- What it does: opens and closes a cup gripper by moving two racks in opposite directions.
- Racks: brass, 20° teeth of module 0.8, 6.9 mm thick, one on each side. Their pitch lines are 14.4 mm apart, with this part's axis midway.
- Shaft: 4 mm, with a flat 1.5 mm from its centre, 6.3 mm long.
- Height: 7 mm between the floor of the housing and its lid, both fixed.
- Torque 0.45 N m rated, 0.9 N m peak, shared by the racks. It swings 80° each way, a few times for every drink.
- Greased, but near steam and syrup.
- 120 a year.

Pitch lines 14.4 mm apart at module 0.8 make 18 teeth. That is just above the 17 at which a 20° hob starts to undercut, so the roots keep their full width without a profile shift.

The face is 6.5 mm wide, which leaves 0.5 mm in the 7 mm room for both sides together. At the peak each rack takes 0.9 / 0.0072 / 2 = 62 N. By the Lewis formula that is 62 / (6.5 x 0.8 x 0.31), about 39 MPa.

Stainless 303 machines freely, doesn't rust near steam, and runs well against brass. The blank is turned, its D bore broached and the teeth hobbed. The flat carries the torque, with 0.025 mm of play all round for retaining compound. Teeth are 0.06 mm thinner than nominal, so that the pinion doesn't bind between its two racks.

The model, in build123d:

```python
"""Pinion. Its axis is Z; the floor of the housing lies at z = 36 (RACK_Z), and the pinion starts 0.2 above it."""

import math
from functools import cache
from build123d import *

BOND = 0.05
MODULE = 0.8
TEETH = 18
BACKLASH = 0.06
RACK_Z = 36
PITCH_R = MODULE * TEETH / 2
SHAFT_D, SHAFT_FLAT = 4, 1.5  # the gripper servo's D shaft
Z = Vector(0, 0, 1)
CUT = Mode.SUBTRACT


def polar(r, degrees, z=0):
    return Vector(r * math.cos(math.radians(degrees)), r * math.sin(math.radians(degrees)), z)


def flank(r):
    """Half a pinion tooth's angle at the radius r, in degrees."""
    base, involute = PITCH_R * math.cos(math.radians(20)), lambda a: math.tan(a) - a
    return math.degrees((math.pi * MODULE / 2 - BACKLASH) / (2 * PITCH_R) + involute(math.radians(20)) - involute(math.acos(min(base / r, 1))))


def d_section(plane, play=0):
    """The servo shaft's section with its flat, that much larger all round."""
    with BuildSketch(plane) as outline:
        Circle(SHAFT_D / 2 + play)
        with Locations((SHAFT_FLAT + play + 1, 0)):
            Rectangle(2, SHAFT_D, mode=CUT)
    return outline.sketch


@cache
def make_pinion():
    root, tip, base = PITCH_R - 1.25 * MODULE, PITCH_R + MODULE, PITCH_R * math.cos(math.radians(20))
    radii, step = [base + (tip - base) * k / 3 for k in range(4)], 360 / TEETH
    with BuildPart() as part:
        with BuildSketch(Plane.XY.offset(RACK_Z + 0.2)):
            with BuildLine():
                for a in (k * step for k in range(TEETH)):
                    Line(polar(root, a - flank(base)), polar(base, a - flank(base)))
                    Spline(*[polar(r, a - flank(r)) for r in radii])
                    Line(polar(tip, a - flank(tip)), polar(tip, a + flank(tip)))
                    Spline(*[polar(r, a + flank(r)) for r in radii])
                    Polyline(polar(base, a + flank(base)), polar(root, a + flank(base)), polar(root, a + step - flank(base)))
            make_face()
        extrude(amount=6.5)
        extrude(d_section(Plane.XY.offset(RACK_Z), BOND / 2), amount=7, dir=Z, mode=CUT)
    return part.part


result = make_pinion()
```
